The centre heater card of a toaster needs its top edge held upright by an earthed part that spans two 0.5 mm end walls at y ±134, measured from the toaster's centre at worktop level. The mica card is 0.4 mm thick at x 0, with its top at z 173 and two tabs, 12 mm wide and 2.5 mm high, at y ±60; its live eyelet reaches z 160.5 and x ±0.7 and must stay 3 mm away. Each wall offers two slots, 0.8 mm wide and 6.2 mm high, at x ±3.85, z 166, while moving bread guards come as near as x ±7; the place reaches about 250 °C, and 150,000 are made yearly.

A flat strip 8 mm wide and 0.3 mm thick would sag about 3 mm over this span under its own weight. The beam is therefore a channel, open downward: 8 mm wide, 11.5 mm deep and still only 0.3 mm thick.

It is stamped from aluminised DX51D in a progressive die, because a zinc coating would peel at 250 °C.

The channel's top lies 0.2 mm above the card. Two slots of 0.8 x 12.4 mm take the card's tabs and hold it upright. The sides end at z 162, which leaves 3.3 mm to the live eyelet, and their outer faces at x ±4 stay 3 mm from the guards.

At each end, both sides carry a 6 mm high tab that passes through the wall and folds over. The tabs fix the beam without screws and tie the walls together near the top.

The model, in CadQuery:

```python
"""Card beam."""

import cadquery as cq

FOLD = 3.5
END_Y = 134
END_T = 0.5
LEDGE_Z = 174
FLOOR_T = 0.3
BEAM_X, BEAM_TAB_Z = 4, 166
CARD_TAB_Y = 60
CEILING = LEDGE_Z - END_T


def channel(half_width, top, r):
    """A bar along Y from the beam's lower edge up to top, with its upper edges rounded."""
    bottom = BEAM_TAB_Z - 4
    return (
        cq.Workplane("XY", origin=(0, 0, bottom))
        .box(2 * half_width, 2 * END_Y, top - bottom, centered=(True, True, False))
        .edges("|Y and >Z")
        .fillet(r)
    )


def tab(t, wall=END_T):
    """A tab that runs along +Y through a wall and is folded over to -X."""
    x, y = t - BEAM_X, END_Y + wall
    return (
        cq.Workplane("XY", origin=(0, 0, BEAM_TAB_Z - 3))
        .polyline([
            (x, END_Y - 1),
            (x, y + t),
            (x - FOLD, y + t),
            (x - FOLD, y),
            (x - t, y),
            (x - t, END_Y - 1),
        ])
        .close()
        .extrude(6)
        .edges(cq.selectors.NearestToPointSelector((x, y + t, BEAM_TAB_Z)))
        .fillet(2 * t)
        .edges(cq.selectors.NearestToPointSelector((x - t, y, BEAM_TAB_Z)))
        .fillet(t)
    )


def card_slots(z):
    return (
        cq.Workplane("XY", origin=(0, 0, z))
        .pushPoints([(0, -CARD_TAB_Y), (0, CARD_TAB_Y)])
        .box(0.8, 12.4, 2)
    )


beam = channel(BEAM_X, CEILING, 2 * FLOOR_T).cut(
    channel(BEAM_X - FLOOR_T, CEILING - FLOOR_T, FLOOR_T)
)
tabs = tab(FLOOR_T).mirror("YZ", union=True).mirror("XZ", union=True)

result = beam.union(tabs).cut(card_slots(CEILING))
```
